Behind each fork's shank we need something for the spreading cylinder to push on. The shank is 120 mm wide, with edges rounded to 4 mm, and of hardened alloy steel that we don't want to drill. Heights here are from the blade's underside. The feet of two welded sliders end at 130 mm and begin again at 535 mm, and each needs 10 mm clear for its weld. Rails pass 20 mm behind the shank.

A lug 60 mm high is fixed to your part after the fork is in its rails, by four M10 screws at 40 mm across and 42 mm up. It also grips your part's two side edges, 5 mm deep, and will be cut to suit your width. Its centre is at 495 mm on one fork and 195 mm on the other. It brings 17.6 kN sideways, either way round, on a line 45 mm behind the shank. 600 a year, outdoors.

I make it a plain bar, 15 x 100 mm and 385 mm long, welded to the shank. It fills the height between the sliders' weld zones, from 140 to 525 mm. At 15 mm thick it passes the rails with 5 mm to spare, and at 100 mm wide it leaves 10 mm of shank on each side, 6 mm of it flat, for stitch welds. Hardened alloy steel can crack beside a cold weld, so the bar is welded on at 250 °C, like the sliders, and stress-relieved with them at 540 °C, below the shank's tempering heat.

The thrust should go through the side edges, not the screws. On a lip 5 mm deep and 60 mm high, 17.6 kN is about 59 MPa, which S355 takes easily. That only works if the lug fits closely, so I choose bright flat bar to h11. Its width needs no machining, and it stays unpainted where the lug sits.

The screws still have to keep the lug from tilting, since the thrust runs 32.5 mm behind the middle of the lip. That is 572 Nm. If the lug pivots on the bar's far edge, the two screws 70 mm from it pull about 4.1 kN each, which is little for M10.

The eight M10 holes go right through, four at each lug height. One fork then fits either side of the machine, and we stock one kind. Sawing, drilling in a jig and tapping are all the work there is.

The model, in FreeCAD:

```python
"""Carrier.

x = 0 is the back of the shank, z = 0 the bar's lower end, 140 mm above the blade's underside.
"""

import FreeCAD as App
import Part
from FreeCAD import Vector

M10 = (10, 1.5, 8.5)
HOOK_FILLET = 8  # leg of the weld round each slider's foot
WELD_ROOM = HOOK_FILLET + 2
MID_Z = 345
RAIL_PITCH = 460
RAIL_Z = (MID_Z - RAIL_PITCH / 2, MID_Z + RAIL_PITCH / 2)
CYL_DZ = 150
CARRIER_T, CARRIER_W = 15, 100  # bright flat bar, h11 and unpainted where the lug straddles it
FOOT_UP = 15
FOOT_DOWN = 40
CARRIER_L = RAIL_PITCH - FOOT_UP - FOOT_DOWN - 2 * WELD_ROOM
CARRIER_Z = RAIL_Z[0] + FOOT_UP + WELD_ROOM
LUG_SCREWS = [(y, z) for y in (-20, 20) for z in (-21, 21)]
CARRIER_HOLES = [(y, MID_Z + level - CARRIER_Z + z) for level in (-CYL_DZ, CYL_DZ) for y, z in LUG_SCREWS]

bar = Part.makeBox(CARRIER_T, CARRIER_W, CARRIER_L, Vector(0, -CARRIER_W / 2, 0))
holes = [Part.makeCylinder(M10[0] / 2, CARRIER_T, Vector(0, y, z), Vector(1, 0, 0)) for y, z in CARRIER_HOLES]
carrier = bar.cut(holes)

result = carrier
Part.show(result)
```
